A 50 mm propeller at the back of an underwater vehicle's pod needs a guard that keeps ropes, nets and hands off the blades and still lets water in.

All positions run aft from the pod's tail face, which is 56 mm across. A male M54 × 1 thread stands on that face, from 0 to 6 mm. The blades turn between 42 and 56 mm, and the hub ends at 58 mm. Water must reach the propeller from the side, through at least 2,000 mm² of opening, because the pod blocks the front.

Stay within 62 mm diameter and 85 mm length. The vehicle may be leaned on the guard's tail end with 40 N. The guard comes off by hand whenever the shaft seal is changed. It lives in sea water; we build 600 a year.

The guard has to unscrew by hand after months in salt water. I turn it from acetal bar, which neither corrodes nor seizes on a metal thread.

It is 81 mm long, 58 mm outside and 52 mm inside. That leaves 1 mm round the blade tips and covers the hub by 23 mm. The M54 thread ends in a relief groove, and the mouth stops on the pod's face.

Eighteen slots, 6 × 22 mm and evenly spaced, run from 10 to 32 mm and end 10 mm ahead of the blades. Together they open about 2,280 mm², against 2,000 asked. Nine slots of 10 × 36 mm would open more, but they would overlap the blades by 4 mm and let fingers in. The ribs between the slots are 3 mm wide at the bore. When they carry the 40 N, each bends with 2.2 N × 11 mm over 4.6 mm³, or 5 MPa.

The slots are milled by indexing the turned body, and their corners have a 2.5 mm radius. The grille is milled from the tail end.

An open tail would let fingers in to the blades, only 25 mm inside it. So a grille 5 mm thick closes it, with five gaps of 7.5 mm between bars of 2.5 mm. Its inner face lies 20 mm behind the blades. ISO 13857 asks 20 mm for slots up to 8 mm wide, and 10 mm for those up to 6 mm. If one bar alone takes the 40 N in its middle, it bends with 40 N × 42 mm / 8 over 10 mm³, or about 20 MPa, a third of what acetal bears.

The grille leaves about 1,390 mm² of the bore's 2,120 open, which costs some thrust. How much is still to be measured on the first guard.

The model, in CadQuery:

```python
"""Guard. Its z runs forward: the pod's tail face lies at z = -20, and the guard's tail end at z = -101."""

import cadquery as cq

LEAD_IN = 0.5
POD_X = (-20, 95)
CONE_FLANGE_X = -26
GUARD_THREAD = 54
GUARD_D, GUARD_BORE, GUARD_X = 58, 52, -101
SLOT_X, SLOT_W, SLOT_R = (-52, -30), 6, 2.5  # they end 10 mm ahead of the blades, out of a finger's reach
SLOT_ANGLES = range(0, 360, 20)
GRILLE_X, GRILLE_GAP = -96, 7.5  # its inner face lies 20 mm behind the blades
GRILLE_SLOTS = [(-20, 25), (-10, 46), (0, 51), (10, 46), (20, 25)]  # place across the tail, and length

mouth, relief = POD_X[0], (CONE_FLANGE_X - 2.5, CONE_FLANGE_X - 0.5)
guard = (
    cq.Workplane("XZ")
    .polyline([
        (0, GUARD_X),
        (GUARD_D / 2 - 1, GUARD_X),
        (GUARD_D / 2, GUARD_X + 1),
        (GUARD_D / 2, mouth - LEAD_IN),
        (GUARD_D / 2 - LEAD_IN, mouth),
        (GUARD_THREAD / 2, mouth),
        (GUARD_THREAD / 2, relief[1]),
        (GUARD_THREAD / 2 + 0.2, relief[1]),
        (GUARD_THREAD / 2 + 0.2, relief[0]),
        (GUARD_BORE / 2, relief[0]),
        (GUARD_BORE / 2, GRILLE_X),
        (0, GRILLE_X),
    ])
    .close()
    .revolve(360, (0, 0), (0, 1))
)

slot = (
    cq.Workplane("XY")
    .box(GUARD_D, SLOT_W, SLOT_X[1] - SLOT_X[0], centered=(False, True, False))
    .edges("|X")
    .fillet(SLOT_R)
    .translate((0, 0, SLOT_X[0]))
)
for angle in SLOT_ANGLES:
    guard = guard.cut(slot.rotate((0, 0, 0), (0, 0, 1), angle))

for y, length in GRILLE_SLOTS:
    guard = guard.cut(
        cq.Workplane("XY", origin=(0, y, GUARD_X))
        .slot2D(length, GRILLE_GAP)
        .extrude(2 * (GRILLE_X - GUARD_X))
    )

result = guard
```
